When a lift table is fully lowered, its deck comes to rest on four fixed supports on the base frame. Design that support.
- It stands on the horizontal flange of an angle, 18 mm above the floor. Between the angle's upright wall and the flange's edge there are 42 mm.
- The deck's underside must stop 246 mm above the floor.
- The deck's flat bearing face overlaps only the 19 mm of that flange next to the upright wall, in the worst position.
- Deck and load weigh 22 kN, centred off the middle. A rigid deck may miss one support, which puts up to 12 kN on another.
- Painted with the frame; indoor, dusty.
- 600 a year.

Height is the one size that matters: 246 - 18 = 228 mm, cut square at both ends.

I use round tube, 40 mm outside with a 4 mm wall, sawn from S235 and welded to the flange. At 40 mm it nearly fills the 42 mm ledge, so it reaches under the deck's bearing face without touching the upright wall.

A plain square foot wouldn't sit flat there. A rolled 100 x 50 x 8 angle has an 8 mm radius in its corner, and 1 mm from the wall that radius is still 4 mm high, so the post would tilt or stand too tall. So the foot has a flat 7 x 7 mm bevel on the side that faces the wall, which starts where the radius ends, 8 mm from the wall. The 342 mm² of foot that is left then carries the 12 kN about 17.5 mm off its middle, which gives some 150 MPa at its edge, below yield.

The whole ring has 452 mm², and 12 kN gives 27 MPa. The deck covers a little under half of the ring at the worst post, so the pressure at the top is about 57 MPa, still far below the steel's 235 MPa yield. The post is less than six diameters tall, so buckling doesn't decide anything. A tube needs no cap, and only the bevel at its foot has to be turned to the wall before it is welded.

CAD program (FreeCAD, mm):

```python
"""Stop post. It stands on z = 0, the top of the flange, 18 mm above the floor."""

import FreeCAD as App
import Part
from FreeCAD import Vector

DECK_PLATE_T = 4
DECK_CLOSED = 330
DECK_TUBE = (100, 80, 4)  # width, height, wall
BASE_ANGLE = (50, 100, 8)
BASE_FOOT = (250, 300, 10)
STOP_POST_D = 40
STOP_POST_WALL = 4
STOP_POST_BEVEL = 7  # clears the 8 mm radius in the angle's corner, 1 mm from its upright wall
BASE_Z = BASE_FOOT[2]
BASE_FLOOR = BASE_Z + BASE_ANGLE[2]
STOP_POST_L = DECK_CLOSED - DECK_PLATE_T - DECK_TUBE[1] - BASE_FLOOR

outer = Part.makeCylinder(STOP_POST_D / 2, STOP_POST_L)
inner = Part.makeCylinder(STOP_POST_D / 2 - STOP_POST_WALL, STOP_POST_L)
post = outer.cut(inner)

# the bevel, on the side that is turned to the upright wall: here +x
bevel_x = STOP_POST_D / 2 - STOP_POST_BEVEL
low = -STOP_POST_BEVEL
high = 2 * STOP_POST_BEVEL
profile = Part.makePolygon([
    Vector(bevel_x + low, -STOP_POST_D, low),
    Vector(bevel_x + high, -STOP_POST_D, low),
    Vector(bevel_x + high, -STOP_POST_D, high),
    Vector(bevel_x + low, -STOP_POST_D, low),
])
wedge = Part.Face(profile).extrude(Vector(0, 2 * STOP_POST_D, 0))
post = post.cut(wedge)

result = post
Part.show(result)
```
